Eight posts hold the roof of a quadcopter above its floor, and the battery sits on that roof. That makes 24,000 posts a year.

What each one has to do:
- keep the two plates 35 mm apart, as upright plates between them rely on that height;
- take an M3 screw in each end, entering 5 to 6 mm;
- share a battery load of up to 42 N, plus landing knocks;
- let a buyer hold it with the fingers while driving a screw, since there is no room for a spanner;
- fit beside an upright plate whose face is 3.4 mm from the post's axis;
- weigh little and not corrode in damp grass.

The load is small: even the whole 42 N on one post would hardly stress it. Thread, grip and mass set the shape. I turn it from 6061-T6 bar and anodise it; the parted end is faced and tapped in a second set-up, which also fixes the 35 mm length.

Each end is tapped 8 mm deep in a 10 mm hole, so a screw entering 6 mm never bottoms. Between the drill points about 13.5 mm stays solid.

The ends are 5.8 mm in diameter, which leaves 0.5 mm to the upright plate. For 6 mm at each end a fine diamond knurl gives the fingers a hold. Between the grips the post is turned down to 4.6 mm to save mass. That still leaves 0.8 mm of wall outside the thread where it runs on into the waist.

The part in build123d (millimetres):

```python
"""Standoff. Waisted, with a knurled grip and an M3 thread at each end."""

import math
from build123d import *

THREAD_D = 3
LEAD_IN = 0.3  # chamfer on the rim and at the mouth of the thread, at each end
STANDOFF_H, STANDOFF_D, WAIST_D = 35, 5.8, 4.6
GRIP_H, GRIP_CONE = 6, 1
KNURL_TEETH, KNURL_ROWS, KNURL_DEPTH = 16, 6, 0.08
TAP_DRILL, TAP_DEPTH, DRILL_DEPTH, DRILL_ANGLE = 2.5, 8, 10, 118


def star(teeth, crest_d, root_d, shift=0):
    """The corners of a knurl's section; a shift of 1 puts its crests where its roots were."""
    return [Vector((crest_d, root_d)[(n + shift) % 2] / 2, 0).rotate(Axis.Z, n * 180 / teeth) for n in range(2 * teeth)]


def knurled_grip(height):
    """A diamond knurl: a toothed section that shifts by half a tooth from row to row."""
    with BuildPart(mode=Mode.PRIVATE) as grip:
        for row in range(KNURL_ROWS + 1):
            with BuildSketch(Plane.XY.offset(row * height / KNURL_ROWS)):
                Polygon(*star(KNURL_TEETH, STANDOFF_D, STANDOFF_D - 2 * KNURL_DEPTH, row), align=None)
        loft(ruled=True)
        Hole(WAIST_D / 2)
    return grip.part


grip, waist, thread, core = STANDOFF_D / 2, WAIST_D / 2, THREAD_D / 2, TAP_DRILL / 2
point = core / math.tan(math.radians(DRILL_ANGLE / 2))
end = [(0, DRILL_DEPTH + point), (core, DRILL_DEPTH), (core, TAP_DEPTH), (thread, TAP_DEPTH), (thread, LEAD_IN), (thread + LEAD_IN, 0),
       (grip - LEAD_IN, 0), (grip, LEAD_IN), (waist, LEAD_IN), (waist, GRIP_H), (grip, GRIP_H), (waist, GRIP_H + GRIP_CONE)]
knurl = knurled_grip(GRIP_H - LEAD_IN)
with BuildPart() as standoff:
    with BuildSketch(Plane.XZ):
        Polygon(*end, *[(r, STANDOFF_H - z) for r, z in reversed(end)], align=None)
    revolve(axis=Axis.Z)
    with Locations((0, 0, LEAD_IN), (0, 0, STANDOFF_H - GRIP_H)):
        add(knurl)

result = standoff.part
```
